Keep hose water out of a plastic control box that is opened now and then for service, between -25 and +40 °C. The seal lies in a groove 2.2 mm wide and 2.8 mm deep, whose centreline is a rectangle of 89.6 × 195.6 mm with 9.8 mm corners; a tongue on the lid, 1.6 mm wide, enters it by 1 mm when the rims meet. From the rectangle's centre, six screws pass at (±38.7, ±91.7) and (±40.2, 0), inside the line, through wells that are open to the weather. The groove and tongue also run round each screw on an 8 mm circle. 30,000 are needed yearly.

With the rims closed, 1.8 mm of height is left in the groove. I make the section 2.3 mm high, which gives 22% squeeze, and 1.4 mm wide, so that it fills 81% of the space and has room to bulge. The rims stop the squeeze, so screw torque doesn't change it.

A plain cord would leave the six screw holes inside the sealed area, and water in their wells could creep in along the seam. So the loop carries an eye round each screw, joined to the main band in one piece. That shape calls for a pressed moulding rather than cut cord. Silicone stays elastic through the cold. The mould parts at half height, which keeps flash off the top and bottom, where it seals.

The part in build123d (millimetres):

```python
"""Gasket."""

from build123d import *

BOX_W, BOX_L, BOX_R = 94, 200, 12
RIM = 4.4
CASE_SCREWS = [(s * x, y) for s in (-1, 1) for x, y in ((38.7, -91.7), (40.2, 0), (38.7, 91.7))]
GASKET_W = 1.4
GASKET_H = 2.3
GASKET_EYE = 4
CUT = Mode.SUBTRACT


def seal_line(wide, z):
    """A band along the rim, with an eye round each case screw."""
    with BuildSketch(Plane.XY.offset(z)) as band:
        for grow, mode in ((wide, Mode.ADD), (-wide, CUT)):
            RectangleRounded(BOX_W - RIM + grow, BOX_L - RIM + grow, BOX_R + (grow - RIM) / 2, mode=mode)
        with Locations(*CASE_SCREWS):
            Circle(GASKET_EYE + wide / 2)
            Circle(GASKET_EYE - wide / 2, mode=CUT)
    return band.sketch


with BuildPart() as gasket:
    extrude(seal_line(GASKET_W, 0), GASKET_H)

result = gasket.part
```
